This part carries a small servo motor on a robot's elbow and lets its toothed belt be tightened. Sizes are from the motor's axis, with u across and v up.
- Motor: 3.2 kg, flange 80 mm square, spigot 70 mm across and 3 mm high, four holes for M5 on a 90 mm circle. Its body hangs through a window in the housing.
- Window: u -42 to 43, v -42 to 42, corner radius 9.
- Threads in the housing: M5 at (-30, -52), (-30, 52), (50, -8) and (50, 8).
- The belt pulls toward -u, with about 110 N at the motor's rated torque and its pretension on top.
- The motor must shift 1.5 mm either way along u.
- The belt's room behind must stay shut to dust at every setting.
- 300 a year, in a dusty welding shop.

The job is flat: hold a flange, slide, and close a window. A laser-cut plate of 5 mm S235 does all three, zinc-plated against rust.

The motor's screws come from the flange side, so the plate itself is tapped M5, with 5 mm of thread. That is one diameter, ample for 3.2 kg and the belt's pull. A hole of 70.3 mm centres the spigot.

Four slots, 5.5 mm wide and 3 mm between end centres, lie along u and give the 1.5 mm either way. Two sit far apart on the belt's side, and two close together on the other.

The outline follows the window instead of a rectangle. At the tightest corners it laps the edge by 2 mm, so 0.5 mm still covers it with the plate at the end of its slide. Toward the belt it laps by 4 mm.

CAD program (CadQuery, mm):

```python
"""J4 motor plate."""

import math
import cadquery as cq

SERVO_SPIGOT = 70
SERVO_CIRCLE = 90
SERVO_SCREW = 5
SCREW_CLEAR = 5.5

J4_PLATE_T = 5
SLOT_TRAVEL = 3
J4_PLATE_SLOTS = [(-30, -52), (-30, 52), (50, -8), (50, 8)]
J4_PLATE = [(49, -8, 8.5), (49, 8, 8.5), (34, 33, 11), (-30, 51, 9), (-37, 34, 9), (-37, -34, 9), (-30, -51, 9), (34, -33, 11)]  # it laps the motor's window wherever it is set


def tangents(circles):
    """The outward normal of the line from each circle (u, v, r) to the next, anticlockwise."""
    normals = []
    for (u, v, r), (u2, v2, r2) in zip(circles, circles[1:] + circles[:1]):
        a = math.atan2(v2 - v, u2 - u) - math.acos((r - r2) / math.hypot(u2 - u, v2 - v))
        normals.append(cq.Vector(math.cos(a), math.sin(a)))
    return normals


def outline(circles):
    """Arcs and tangent lines round these circles."""
    normals, arcs = tangents(circles), []
    for (u, v, r), a, b in zip(circles, normals[-1:] + normals, normals):
        middle = (a + b).normalized()
        arcs.append([(u + n.x * r, v + n.y * r) for n in (a, middle, b)])
    start, middle, end = arcs[0]
    wire = cq.Workplane("XY").moveTo(*start).threePointArc(middle, end)
    for start, middle, end in arcs[1:]:
        wire = wire.lineTo(*start).threePointArc(middle, end)
    return wire.close()


result = (
    outline(J4_PLATE)
    .extrude(J4_PLATE_T)
    .faces(">Z")
    .workplane(origin=(0, 0, 0))
    .hole(SERVO_SPIGOT + 0.3)
    .faces(">Z")
    .workplane(origin=(0, 0, 0))
    .pushPoints(J4_PLATE_SLOTS)
    .slot2D(SLOT_TRAVEL + SCREW_CLEAR, SCREW_CLEAR)
    .cutThruAll()
    .faces(">Z")
    .workplane(origin=(0, 0, 0))
    .polarArray(SERVO_CIRCLE / 2, 45, 360, 4)
    .hole(SERVO_SCREW)
)
```
